This upright guides two sliding doors on the left of a delivery robot's bays. x runs outward from the robot's middle, y rearward, z up from the floor.

Decks at z 255 and 911 hold it by M5 at (170, −98) and (170, −31). Rails 12 wide sit at x 169, y −153 and at x 181.5, y −86, with M3 at z 312.5, 387.5, 487.5, 587.5 and 662.5. The same two faces take idlers (M4, y −117.5 and −50.5, z 287), switches (M3, y −116, z 329; y −49, z 316.5) and 16 mm cable passes above the switches at z 575.

At z 594: a latch bracket, M4 at y −163.5 and −141; a latch, 12.2 mm hole at y −50.5. Cross rails: M5, y −116, z 273.6 and 598.6. A guard behind, at y −34: five M3, x 196, z 317.5 to 657.5.

The bay starts at x 163.5. Doors push up to 105 N. It shows through slots, so dark. 1,500 yearly.

Two rail faces 12.5 mm apart, straight over the whole height, ask for an extrusion. I use 6063-T6, sawn to 656 mm, the gap between the decks, and anodised black for the slots.

The section is a stepped web: 4 mm thick behind the first rail, a step at y −104, then 4 mm again behind the second. In 4 mm an M3 thread has eight turns and an M4 nearly six, so rails, idlers, switches and bracket screw straight in. A 3 mm jamb stiffens the front edge. A 3 mm flange at the back reaches out to x 202 and takes the guard's screws.

Two ports of 4.2 mm run the full length in 10 mm square bosses. They are tapped M5, 14 mm deep, at both ends, so the decks need no brackets. The cross holes are all drilled square to the web, from one side; only the guard's screws come from behind.

The part in CadQuery (millimetres):

```python
"""Left upright. It lies at negative x: outward from the robot's middle is -x here."""

import math
import cadquery as cq

CLEAR = {3: 3.4, 4: 4.5, 5: 5.5, 6: 6.6, 8: 9}  # ISO 273 clearance holes
WALL = 3
DRAFT = 1
SHOULDER_Y = -173
BUTTON_HOLE = 12.2
DECK_Z = 251
DECK_T = 4
DECK_TOP = DECK_Z + DECK_T
ROOF_Z = 911
ROOF_T = 4
ROOF_TOP = ROOF_Z + ROOF_T
FRAME_X = 165
PROFILE = 20
PORT_D = 4.2
REAR_UPRIGHT_Y = 170
WEB_T, JAMB_X, STEP_Y, BACK_X, BACK_Y, BACK_T, PORTS = 4, 180, -104, 202, -37, 3, ((170, -98), (170, -31))
CROSS_RAIL_Y = (-116, REAR_UPRIGHT_Y)
BAY_MOUTH = -219
BAY_FLOORS = (285, 610)
DOOR_TRAVEL = 290
ARM_FRONT = -190
ARM_BAR = 11
CARRIAGE_Z = 342.5
SEAT_X, RAIL_Y, BELT_Y = (169, 181.5), (-153, -86), (-119, -52)
RAIL_PITCH = 25
RAIL_SCREWS = (-7, -4, 0, 4, 7)
CARRIAGE_L = 45
RAIL_Z = CARRIAGE_Z + DOOR_TRAVEL / 2
PULLEY_TEETH = 32
BELT_PITCH = 2
BELT_L = 1350
SHAFT_Z = ROOF_TOP + 15
IDLER_Z = SHAFT_Z - (BELT_L - PULLEY_TEETH * BELT_PITCH) / 2
ECCENTRIC = 1.5
SWITCH_OFFSET = 3
SWITCH_EYE = 8
SWITCH_CABLE_Z = 575
SWITCH_PORT_D = 16
LATCH_Y = (ARM_FRONT + ARM_BAR / 2, -50.5)
LATCH_Z = 594
LATCH_PLAY = 0.5
BOLT_D = 6
LATCH_TAB_Z = LATCH_Z + BOLT_D / 2 + LATCH_PLAY  # the end of the upper arm's tab
LATCH_SCREW_Y = (-163.5, -141)
GUARD_Z = (290, 685)
GUARD_SCREW_X = 196
GUARD_SCREWS = 5
GUARD_SCREW_PITCH = 85


def tan(degrees):
    return math.tan(math.radians(degrees))


def bay_underside(y):
    return -WALL + (y - BAY_MOUTH) * tan(DRAFT)


def cross_rail_z(floor, y):
    """The middle of a cross rail whose front edge carries a bay's sloping floor."""
    return round(floor + bay_underside(y - PROFILE / 2 + 1) - PROFILE / 2 - 0.04, 1)


PORT_THREAD = 14
UPRIGHT_L = ROOF_Z - DECK_TOP


def upright():
    """The front upright: a jamb, two stepped webs that seat the door rails, a back flange and two screw ports."""
    jamb, t = SHOULDER_Y + 1, 3
    (port_x, front_y), (_, rear_y) = PORTS
    outline = [
        (FRAME_X, jamb), (JAMB_X, jamb), (JAMB_X, jamb + t), (SEAT_X[0], jamb + t),
        (SEAT_X[0], STEP_Y), (SEAT_X[1], STEP_Y), (SEAT_X[1], BACK_Y),
        (BACK_X, BACK_Y), (BACK_X, BACK_Y + BACK_T),
        (port_x + 5, BACK_Y + BACK_T), (port_x + 5, rear_y + 5), (FRAME_X, rear_y + 5),
        (FRAME_X, BACK_Y), (SEAT_X[1] - WEB_T, BACK_Y), (SEAT_X[1] - WEB_T, STEP_Y + t),
        (port_x + 5, STEP_Y + t), (port_x + 5, front_y + 5), (FRAME_X, front_y + 5),
    ]
    body = (
        cq.Workplane("XY", origin=(0, 0, DECK_TOP))
        .polyline(outline).close()
        .pushPoints(PORTS).circle(PORT_D / 2)
        .extrude(UPRIGHT_L)
    )
    # the jamb's corners
    body = body.edges("|Z").edges(
        cq.selectors.BoxSelector((FRAME_X + 1, jamb - 1, DECK_TOP), (JAMB_X + 1, jamb + t + 1, ROOF_Z))
    ).fillet(0.8)
    # the free corners of the screw ports
    for x, y in PORTS:
        body = body.edges("|Z").edges(
            cq.selectors.BoxSelector((x - 6, y + 4, DECK_TOP), (x + 6, y + 6, ROOF_Z))
        ).fillet(2)
    return body


def switch_z(k, s):
    """The left upright carries the switches at the foot of the doors' travel, the right one those at its head; each eye lies 1 inside its arm's leading edge, which is the tab's end as the upper door opens."""
    edge = CARRIAGE_Z + DOOR_TRAVEL + CARRIAGE_L / 2 if s > 0 else (CARRIAGE_Z - CARRIAGE_L / 2, LATCH_TAB_Z - DOOR_TRAVEL)[k]
    return edge - s * (1 + SWITCH_EYE)


GUARD_MIDDLE = sum(GUARD_Z) / 2
GUARD_SCREW_Z = [GUARD_MIDDLE + (n - GUARD_SCREWS // 2) * GUARD_SCREW_PITCH for n in range(GUARD_SCREWS)]


def upright_holes(s):
    """Cross holes of a front upright: (seat, y, z, diameter)."""
    out = [(SEAT_X[0], CROSS_RAIL_Y[0], cross_rail_z(z, CROSS_RAIL_Y[0]), CLEAR[5]) for z in BAY_FLOORS]
    for k, (seat, rail, belt) in enumerate(zip(SEAT_X, RAIL_Y, BELT_Y)):
        out += [(seat, rail, RAIL_Z + n * RAIL_PITCH, 3) for n in RAIL_SCREWS]
        out += [(seat, belt + ECCENTRIC, IDLER_Z, 4), (seat, belt + SWITCH_OFFSET, switch_z(k, s), 3), (seat, belt + SWITCH_OFFSET, SWITCH_CABLE_Z, SWITCH_PORT_D)]
    if s < 0:
        out += [(SEAT_X[1], LATCH_Y[1], LATCH_Z, BUTTON_HOLE), *((SEAT_X[0], y, LATCH_Z, 4) for y in LATCH_SCREW_Y)]
    return out


s = -1

part = upright().mirror("YZ")

ports = [(s * x, y) for x, y in PORTS]
part = part.cut(cq.Workplane("XY", origin=(0, 0, DECK_TOP)).pushPoints(ports).circle(5 / 2).extrude(PORT_THREAD))
part = part.cut(cq.Workplane("XY", origin=(0, 0, ROOF_Z)).pushPoints(ports).circle(5 / 2).extrude(-PORT_THREAD))

for seat, y, z, d in upright_holes(s):
    part = part.cut(cq.Workplane("YZ", origin=(s * seat, y, z)).circle(d / 2).extrude(-s * WEB_T))

part = part.cut(
    cq.Workplane("XZ", origin=(0, BACK_Y, 0))
    .pushPoints([(s * GUARD_SCREW_X, z) for z in GUARD_SCREW_Z])
    .circle(3 / 2)
    .extrude(-BACK_T)
)

result = part
```
